Design the piston that holds a robot's breakaway head on its seat, 300 a year. Zero is a plane 3.5 mm above the head's crown; plus is toward the robot.

The piston slides 9.5 mm in a 120 mm bore whose roof is at +28. A 50 mm post, its end chamfered by 1 mm, hangs from the roof to +8 and stops the piston. Four springs, 25 mm across and 24.5 mm long as fitted, press from the roof on an 83 mm circle.

Below, it pushes through a needle bearing and washer, 20 mm in the bore, 35 mm across and 3 mm thick together, on a 34.96 mm disc whose back is at −8. The disc sits in the head's hollow: 47 mm wide at −13, opening at 45°. The head tilts 4° under the piston, about a point on the axis at −14; outside a 72 mm flat its crown slopes away at 4°. An 8.04 mm rod seat is pressed in on the axis from below.

Air is at 6 bar and may be damp. In a crash it reaches 17 bar and the bearing carries 19.7 kN. More trapped volume lowers that peak.

The bearing's load sets the material. It acts at a 13.75 mm radius on a floor only 3.5 mm thick, held at 17.5 mm: 19,700 × 3.75/(2π × 17.5) = 672 N, and 6 × 672/3.5² = 330 MPa. 42CrMo4 takes that. The wall between pocket and boss, 4 mm at its thinnest, is to be tested. I turn and mill it, and nickel plate it against damp air.

A boss reaches 10 mm down into the head's hollow, widening at 45° as the hollow does. Above it a 52 mm pocket receives the post, its floor at −1.5, so the stop comes after 9.5 mm.

Eight wells, 26 mm wide and 14.5 mm deep, leave a 3.5 mm floor. Four take springs; the others, with a 6 mm dish, are air volume. The rim is 119.4 mm, so only guide band and seal touch the bore. The groove for the 3 mm O-ring squeezes it by 10%, to keep its drag below the springs' force.

The model, in FreeCAD:

```python
"""Piston. Its boss reaches into the hollow head; every other well holds a spring. Origin: the middle of its underside."""

import FreeCAD as App
import Part
from FreeCAD import Vector
from math import cos, radians, sin, tan

EDGE = 0.4
HUB_TOP = 26
PILOT_DEPTH = 2
NECK_L = 20
HEAD_T = 8.5
PIVOT_DROP = 2
BORE_D = 120
POST_D = 50  # it hangs from the roof and stops the piston
PISTON_PLAY, PISTON_T = 0.6, 18  # only guide band and seal touch the bore
ROCK_GAP = 3.5  # over the head, whose rim rises in a tilt
DISH_D, DISH_DEPTH, POST_ROOM = 110, 6, 1
WELL_D, WELL_DEPTH, WELL_CIRCLE = 26, 14.5, 83  # air room, so that the pressure climbs less in a crash
WELL_ANGLES = range(0, 360, 45)
BOSS_D, BOSS_R = 44, 2  # it widens from this foot at 45 degrees
PISTON_FLOOR = 3.5
PISTON_LAND = 1.5
SEAL_GROOVE_W = 4
SEAL_ROOT_D = 114.6
BAND_T = 1.5
BAND_GROOVE_W = 4.1
BAND_PLAY = 0.08
DISC_D = 35
DISC_T = 3
DISC_SEAT = 5
NOSE_L = 3
BEARING_T = 2
RACE_T = 1
ROD_SEAT_D = 8
STEM_Z = HUB_TOP - PILOT_DEPTH
LAND_Z = STEM_Z + NECK_L
PIVOT_Z = LAND_Z - PIVOT_DROP
PISTON_Z = LAND_Z + HEAD_T + ROCK_GAP
PISTON_D = BORE_D - PISTON_PLAY
BEARING_Z = PIVOT_Z + NOSE_L + DISC_T
SEAT_TOP = BEARING_Z + BEARING_T + RACE_T - PISTON_Z
SEAL_AT = PISTON_T - PISTON_LAND - SEAL_GROOVE_W / 2
BAND_AT = SEAL_AT - SEAL_GROOVE_W / 2 - PISTON_LAND - BAND_GROOVE_W / 2
BAND_ROOT_D = BORE_D - BAND_PLAY - 2 * BAND_T


def polar(r, angle, z=0):
    return Vector(r * cos(radians(angle)), r * sin(radians(angle)), z)


def circle_of(diameter, angles, z=0):
    return [polar(diameter / 2, a, z) for a in angles]


def outline(*corners):
    """A face in the XZ plane through corners (u, v), or (u, v, "chamfer" or "fillet", size)."""
    points = [Vector(c[0], 0, c[1]) for c in corners]
    runs = []
    for i, corner in enumerate(corners):
        p = points[i]
        if len(corner) == 2:
            runs.append([p])
            continue
        finish, size = corner[2:]
        before = (points[i - 1] - p).normalize()
        after = (points[(i + 1) % len(points)] - p).normalize()
        if finish == "chamfer":
            runs.append([p + before * size, p + after * size])
        else:
            half = before.getAngle(after) / 2
            setback = size / tan(half)
            middle = p + (before + after).normalize() * (size / sin(half) - size)
            runs.append([p + before * setback, middle, p + after * setback])

    edges = []
    for i, run in enumerate(runs):
        edges.append(Part.LineSegment(runs[i - 1][-1], run[0]).toShape())
        if len(run) == 2:
            edges.append(Part.LineSegment(*run).toShape())
        elif len(run) == 3:
            edges.append(Part.Arc(*run).toShape())
    return Part.Face(Part.Wire(edges))


def piston_section():
    """Without the two grooves."""
    rim, foot, floor = PISTON_D / 2, SEAT_TOP - DISC_SEAT, SEAT_TOP + PISTON_FLOOR
    dish, pocket = PISTON_T - DISH_DEPTH, POST_D / 2 + POST_ROOM
    return outline(
        (ROD_SEAT_D / 2, SEAT_TOP, "chamfer", EDGE), (DISC_D / 2, SEAT_TOP), (DISC_D / 2, foot, "chamfer", EDGE),
        (BOSS_D / 2, foot), (BOSS_D / 2 - foot, 0, "fillet", BOSS_R),
        (rim, 0, "chamfer", EDGE), (rim, PISTON_T, "chamfer", EDGE), (DISH_D / 2, PISTON_T, "chamfer", EDGE), (DISH_D / 2, dish),
        (pocket, dish, "chamfer", EDGE), (pocket, floor, "fillet", BOSS_R), (ROD_SEAT_D / 2, floor))


part = piston_section().revolve(Vector(0, 0, 0), Vector(0, 0, 1), 360)

for root, at, width in ((SEAL_ROOT_D, SEAL_AT, SEAL_GROOVE_W), (BAND_ROOT_D, BAND_AT, BAND_GROOVE_W)):
    base = Vector(0, 0, at - width / 2)
    groove = Part.makeCylinder(BORE_D / 2, width, base).cut(Part.makeCylinder(root / 2, width, base))
    part = part.cut(groove)

for p in circle_of(WELL_CIRCLE, WELL_ANGLES, PISTON_T - WELL_DEPTH):
    part = part.cut(Part.makeCylinder(WELL_D / 2, WELL_DEPTH, p))

result = part
Part.show(result)
```
